Design the sliding lower half of a shank strut, which carries a worn machine and its load down to an ankle joint. All heights are from its lower end, 78 mm above the ankle.

- It slides in a liner of 25.6 mm bore. At the normal setting the outer tube's mouth is at 46 mm, and the liner reaches 50 mm up from there.
- An M5 setting bolt crosses sideways, 14 mm above that mouth.
- The strut must set 10 mm shorter and 30 mm longer, in steps of 10.
- The lower end takes a plug 21.15 mm across and 36 mm long, with an M5 bolt fore and aft at 28 mm.
- Load: 312 N along it, and in a squat 112 N fore and aft at the ankle.
- Twenty are needed each year, for indoor use against sweaty clothing.

A stock tube of 25.4 x 2 mm in 7075-T6 runs in the liner with 0.2 mm of play and takes the plug with 0.25 mm to spare. Sawing and drilling are all the machining it needs. Then it is black anodised, because bare 7075 pits in sweat.

Five 5.3 mm holes at 50, 60, 70, 80 and 90 mm give the settings. They run sideways, so they lie near the neutral axis when the shank bends fore and aft. The plug's hole at 28 mm is square to them.

At the longest setting the liner's top stands at 126 mm. A length of 136 mm fills it with 10 mm over.

Bending is greatest at the longest setting, near the top hole, 168 mm above the ankle: 112 x 0.168 = 18.8 N m, or 24 MPa on 798 mm³.

CAD program (CadQuery, mm):

```python
"""Shank inner tube."""

import cadquery as cq

SHANK = 420
COLLAR_TO = 36
INNER_D = 25.4
INNER_WALL = 2
BOLT_HOLE = 5.3
LINER_BOLT = 14
ADJUST_PITCH = 10
SHANK_OUTER = 260
SHANK_INNER = 136
STRUT_END = 78
ANKLE_PLUG_BOLT = 28


def adjusting(set_at, shorter, longer):
    return [set_at + k * ADJUST_PITCH for k in range(-shorter, longer + 1)]


SHANK_SET = SHANK - STRUT_END - COLLAR_TO - SHANK_OUTER + LINER_BOLT
d = INNER_D
wall = INNER_WALL
length = SHANK_INNER
across_x = adjusting(SHANK_SET, 1, 3)
across_y = [ANKLE_PLUG_BOLT]

piece = cq.Workplane("XY").circle(d / 2).circle(d / 2 - wall).extrude(length)
for heights, plane in ((across_x, "YZ"), (across_y, "XZ")):
    bolts = (
        cq.Workplane(plane)
        .pushPoints([(0, z) for z in heights])
        .circle(BOLT_HOLE / 2)
        .extrude(d / 2 + 1, both=True)
    )
    piece = piece.cut(bolts)

result = piece
```
